This beam joins the robot's two rear steering units to its frame. Datum: the rear axle line, the robot's middle and the floor.

- The frame hangs from it: pads 20 mm wide meet its underside at height 240, 90 mm either side of the middle, with M6 screws 25 mm before and behind the axle line.
- A mast foot, 83 by 204 by 8 mm, sits on top and shares those four screws.
- The steering units are 72 mm wide and stand on top. Their flanges, 54 mm in diameter, have to pass down through it at ±185 when a unit is fitted. Each has four M6 screws: ±29 fore and aft, at 121 and 156 from the middle.
- On a rear face 48 mm behind the axle line, a control panel needs M6 threads at ±55 and a plug holder M4 threads at −9 and 33, all at height 268.

A deck begins 56 mm ahead of the axle line. One wheel can push up with 1,250 N. The room is damp. Build rate: 100 a year.

Everything bolts to either a level floor or an upright rear face, so a channel open at the top gives both from one sheet. It is 3 mm S235, laser cut, bent and powder coated; 100 a year does not pay for a casting.

The channel is 96 mm wide, 46 high and 432 long. Between its bends, about 84 mm of flat floor takes the 83 mm mast foot and the 72 mm steering units.

A wheel's 1,250 N pulls the beam up from its pads, so the frame screws hold it, 95 mm inboard of the wheel. That is 119 N·m on a section modulus of about 3,300 mm³, or 36 MPa. The depth is there for stiffness and to give the rear face its height.

The steering flanges drop through 55 mm holes, 0.5 mm clear all round. Clinch nuts go into 8.7 mm holes for M6 and 5.4 mm holes for M4, so nobody has to hold a nut under the beam. The four frame screws pass through 6.6 mm holes.

CAD program (CadQuery, mm):

```python
"""Rear beam."""

import cadquery as cq

SIDES = (-1, 1)  # right, left
CLEAR = {2.5: 2.9, 3: 3.4, 4: 4.5, 5: 5.5, 6: 6.6, 8: 9}  # clearance holes
CLINCH = {4: (5.4, 7.9, 2), 6: (8.7, 11, 4)}  # shank, body, height
TRACK = 370
WHEEL_Y = TRACK / 2
SERVICE_SCREW = (55, 268)
TAIL_PLUG_AT = (12, 268)
FLANGE_Y, PLATE_T = 90, 3  # the line of the frame screws; the sheet's thickness
BEAM_W = 96
BEAM_Y = 216
BEAM_Z = 240
BEAM_TOP = 286
PAD_SCREW_X = 25
PLUG_SCREW_X = 21
FLANGE_D = 54
HOUSING_SCREWS = [(s * 29, y) for s in SIDES for y in (29, 64)]


def trough(width, bottom, radius):
    """A block up to the beam's top, with its two long bottom edges rounded."""
    return (
        cq.Workplane("XY", origin=(0, 0, bottom))
        .box(width, 2 * BEAM_Y, BEAM_TOP - bottom, centered=(True, True, False))
        .edges("|Y and <Z")
        .fillet(radius)
    )


channel = trough(BEAM_W, BEAM_Z, 2 * PLATE_T).cut(
    trough(BEAM_W - 2 * PLATE_T, BEAM_Z + PLATE_T, PLATE_T)
)

floor_holes = (
    cq.Workplane("XY", origin=(0, 0, BEAM_Z))
    .pushPoints([(0, s * WHEEL_Y) for s in SIDES])
    .circle((FLANGE_D + 1) / 2)
    .extrude(PLATE_T)
    .pushPoints([(x, s * (WHEEL_Y - y)) for s in SIDES for x, y in HOUSING_SCREWS])
    .circle(CLINCH[6][0] / 2)
    .extrude(PLATE_T)
    .rarray(2 * PAD_SCREW_X, 2 * FLANGE_Y, 2, 2)
    .circle(CLEAR[6] / 2)
    .extrude(PLATE_T)
)

service_screws = [(s * SERVICE_SCREW[0], SERVICE_SCREW[1]) for s in SIDES]
tail_plug_screws = [(TAIL_PLUG_AT[0] + s * PLUG_SCREW_X, TAIL_PLUG_AT[1]) for s in SIDES]

wall_holes = (
    cq.Workplane("YZ", origin=(-BEAM_W / 2, 0, 0))
    .pushPoints(service_screws)
    .circle(CLINCH[6][0] / 2)
    .extrude(PLATE_T)
    .pushPoints(tail_plug_screws)
    .circle(CLINCH[4][0] / 2)
    .extrude(PLATE_T)
)

result = channel.cut(floor_holes).cut(wall_holes)
```
